To throw out a drone's parachute, a pusher runs up an anodised aluminium tube of 56 mm bore. Taking the face that the spring bears on as zero: the spring is 47 mm outside, of 2.8 mm wire, and pushes with 121 N; below, a 6 mm rod with an M4 stud, 10 mm long, has its shoulder at 18 mm and holds the pusher down until release. At 18.8 mm below the cocked pusher's zero stands a fixed boss, 18 mm across round an 11 mm funnel for the rod, which stops the pusher when a stick pushes it home. The packed canopy stands on top, 51.5 mm across at its foot and 100 g, and must not slip past the edge. A 1.5 mm cord, tied 16 mm from the axis, stops the pusher flying away. It may sit cocked for weeks in damp air; 40 are needed a year.

Acetal slides dry on anodised aluminium, hardly swells in the damp, and turns cleanly, and the whole shape is round. So it is turned from a slug, cup side first.

The outside is 55.2 mm, 0.4 mm free all round. A rim 10 mm high and 1.6 mm thick makes a 52 mm cup for the canopy's foot, and also lengthens the sliding edge to 12 mm.

Underneath, a 40 mm step centres the spring, whose inside is 41.4 mm. It also thickens the 3 mm disc to 5 mm where the force runs in to the rod. The 18 mm boss is as wide as the fixed one that it stops on, so it cannot enter the funnel. It ends at the rod's shoulder and is tapped M4, 12.5 mm deep. On 8 mm of thread, 121 N shears the plastic with 121 / (π × 4 × 8 / 2) = 2.4 MPa, which it can hold for long. A 2 mm hole takes the cord.

The model, in build123d:

```python
"""Piston. The spring bears on z = 0, round the step; the canopy stands in the cup. A stick pushes it home to cock it."""

import math
from build123d import *

PITCH = {3: 0.5, 4: 0.7, 5: 0.8, 6: 1.0}
BASE_BOSS_D = 18
PISTON_D = 55.2
PISTON_T = 3
PISTON_RIM_H = 10
PISTON_WALL = 1.6
PISTON_BOSS_H = 18
PISTON_STEP = (40, 2)
PISTON_THREAD = 12.5
PISTON_DRILL = 14.5
CORD_HOLE = 2
CORD_R = 16
CORD_START = 125
CORD_SWEEP = 540


def polar(r, angle):
    return r * math.cos(math.radians(angle)), r * math.sin(math.radians(angle))


def core(d):
    return d - PITCH[d]


def half_section(points):
    """The half section of a round piece, from its (r, z) corners."""
    with BuildSketch(Plane.XZ) as section:
        Polygon(*points, align=None)
    return section.sketch


r, boss, top, step, drop = PISTON_D / 2, BASE_BOSS_D / 2, PISTON_T + PISTON_RIM_H, PISTON_STEP[0] / 2, PISTON_STEP[1]
with BuildPart() as piece:
    revolve(half_section([(0, -PISTON_BOSS_H), (boss - 1, -PISTON_BOSS_H), (boss, 1 - PISTON_BOSS_H), (boss, -drop), (step - 1, -drop), (step, 1 - drop), (step, 0), (r - 1, 0), (r, 1),
                          (r, top), (r - PISTON_WALL, top), (r - PISTON_WALL, PISTON_T), (0, PISTON_T)]), Axis.Z)
    with Locations((0, 0, -PISTON_BOSS_H)):
        Hole(2, PISTON_THREAD)
        Hole(core(4) / 2, PISTON_DRILL)
    with Locations(polar(CORD_R, CORD_START + CORD_SWEEP)):
        Hole(CORD_HOLE / 2)

result = piece.part
```
